This arm of a bench shear turns through 97° on a 16 mm journal beside the frame's sliding face and joins the handle to two links; 2,000 are needed a year. From the pivot, with "up" along the handle, the links' 13 mm pin is 41 mm forward and 27 mm up, their 26 mm wide eyes running on both sides of the arm as they do on the 11.5 mm blade; the handle, a 28 × 8 mm bar with holes for M10 screws 77 and 112 mm up, starts 42 mm up, centred 5 mm forward, with its near face 1.5 mm in front of the sliding face; and the raised arm must stop on the blade's straight back, 15 mm below the pivot and falling 18° towards the front. A hand pulls with 700 N at 690 mm up, and the links' line then passes 25 mm from the pivot, so they push back with 19 kN.

The crank runs between the same links as the blade, so it is faced to the same 11.5 mm, and the hub with it. The handle needs more depth, so I start from 15 mm plate and keep the full thickness from 42 mm up, 2 mm clear of the link eyes.

The handle lies in a slot 28.1 mm wide and 5 mm deep. A pull presses it on the front wall at the top and the rear wall at the bottom, with 700 × 561/87 = 4.5 kN on the rear one. The screws only clamp, in threads 10 mm long. The slot's round corners lie below the bar's square end.

S355 is enough. Beside the link pin, 19 kN on two walls of 6.5 × 11.5 mm gives about 130 MPa. The outline is laser cut; hub and slot are milled, the bores reamed and the threads tapped. A flat on the hub, 15 mm from the pivot, meets the blade's back as the upper stop. Running faces stay free of powder coat.

The model, in build123d:

```python
"""Arm."""

from math import acos, asin, atan2, degrees
from build123d import *

EDGE_R = 2
PIVOT = Vector(68, 120)
AXLE = Vector(245, 197)
SCREW = 10
BLADE_T, BLADE_R = 11.5, 20  # upper blade; the arm's hub and crank are as thick
BLADE_REACH = 210
HUB_R, LOBE_R, CRANK = 16, 13, Vector(41, 27)
HUB_FLAT = 15  # the upper stop's face, from the bore's centre
ARM_T, ARM_TOP, ARM_REAR, ARM_FRONT, ARM_CROOK, CROOK_R = 15, 129, -8, 28, 61, 4
HANDLE_W = 28
HANDLE_X = 5
HANDLE_Y = 42  # its end behind the arm, where the arm's full thickness begins
HANDLE_SCREWS = [(HANDLE_X, 77), (HANDLE_X, 112)]
SLOT_W, SLOT_DEPTH, SLOT_R, SLOT_REAR = HANDLE_W + 0.1, 5, 8, 80  # for the handle; its rear wall ends at SLOT_REAR
SLOT_Z = BLADE_T - ARM_T + SLOT_DEPTH
LINK_L = 74
LINK_T = 8
AXLE_RING = (16, 22, 1.2)
SPIGOT, TAKE_UP = 9.5, 1  # depth of the journals' seats in the upper plate; room beyond a journal's end
AXLE_BOLT = (12, 16, AXLE_RING[2] + BLADE_T + SPIGOT - TAKE_UP, 44)
LINK_BOLT = (10, 13, 2 * LINK_T + BLADE_T - TAKE_UP, 44)


def polar(length, angle):
    return Vector(length, 0).rotate(Axis.Z, angle)


def heading(vector):
    return degrees(atan2(vector.Y, vector.X))


def tangent(a, ra, b, rb):
    """The ends of the line that runs from circle a to circle b and has both on its left."""
    way = Vector(b) - Vector(a)
    out = polar(1, heading(way) - degrees(acos((ra - rb) / way.length)))
    return [Vector(a) + out * ra, Vector(b) + out * rb]


def linkage(blade_angle):
    """For an angle of the blade: its link pin, the arm's link pin, and the angles of arm and links."""
    low = PIVOT + polar(BLADE_REACH, blade_angle)
    span, crank = (low - AXLE).length, CRANK.length
    angle = heading(low - AXLE) + degrees(acos((crank**2 + span**2 - LINK_L**2) / (2 * crank * span)))
    high = AXLE + polar(crank, angle)
    return low, high, angle - heading(CRANK), heading(low - high)


OPEN = heading(AXLE - PIVOT) - degrees(asin((BLADE_R + HUB_FLAT) / (AXLE - PIVOT).length))
LOW_PIN, HIGH_PIN, LEAN, LINK_ANGLE = linkage(OPEN)


def corners(sketch, *points):
    return [sketch.vertices().sort_by_distance(point)[0] for point in points]


def arm_outline():
    crook, front, rear = (ARM_FRONT, ARM_CROOK), (ARM_FRONT, ARM_TOP), (ARM_REAR, ARM_TOP)
    with BuildSketch() as outline:
        Polygon(*tangent((0, 0), HUB_R, CRANK, LOBE_R), *tangent(CRANK, LOBE_R, crook, 0), front, *tangent(rear, 0, (0, 0), HUB_R), align=None)
        Circle(HUB_R)
        with Locations(CRANK):
            Circle(LOBE_R)
        with Locations(Rot(0, 0, OPEN - LEAN) * Pos(0, -HUB_FLAT)):
            Rectangle(HUB_R, HUB_R, align=(Align.CENTER, Align.MAX), mode=Mode.SUBTRACT)
        fillet(corners(outline, crook), CROOK_R)
        fillet(corners(outline, front, rear), EDGE_R)
    return outline.sketch


with BuildPart() as arm:
    extrude(arm_outline().moved(Pos(0, 0, BLADE_T - ARM_T)), ARM_T)
    with Locations((0, HANDLE_Y)):  # hub and crank are faced
        Box(ARM_TOP, ARM_TOP, ARM_T, align=(Align.CENTER, Align.MAX, Align.MAX), mode=Mode.SUBTRACT)
    with BuildSketch(Plane.XY.offset(SLOT_Z)):  # the handle bears on the slot's front wall at the top, and on its rear wall at the bottom
        with Locations((HANDLE_X, HANDLE_Y - SLOT_R)):
            RectangleRounded(SLOT_W, ARM_TOP, SLOT_R, align=(Align.CENTER, Align.MIN))
        with Locations((HANDLE_X, SLOT_REAR)):
            Rectangle(SLOT_W, ARM_TOP, align=(Align.MAX, Align.MIN))
    extrude(amount=-SLOT_DEPTH, mode=Mode.SUBTRACT)
    for places, d in (([(0, 0)], AXLE_BOLT[1]), ([CRANK], LINK_BOLT[1]), (HANDLE_SCREWS, SCREW)):
        with Locations(*places):
            Hole(d / 2)

result = arm.part
```
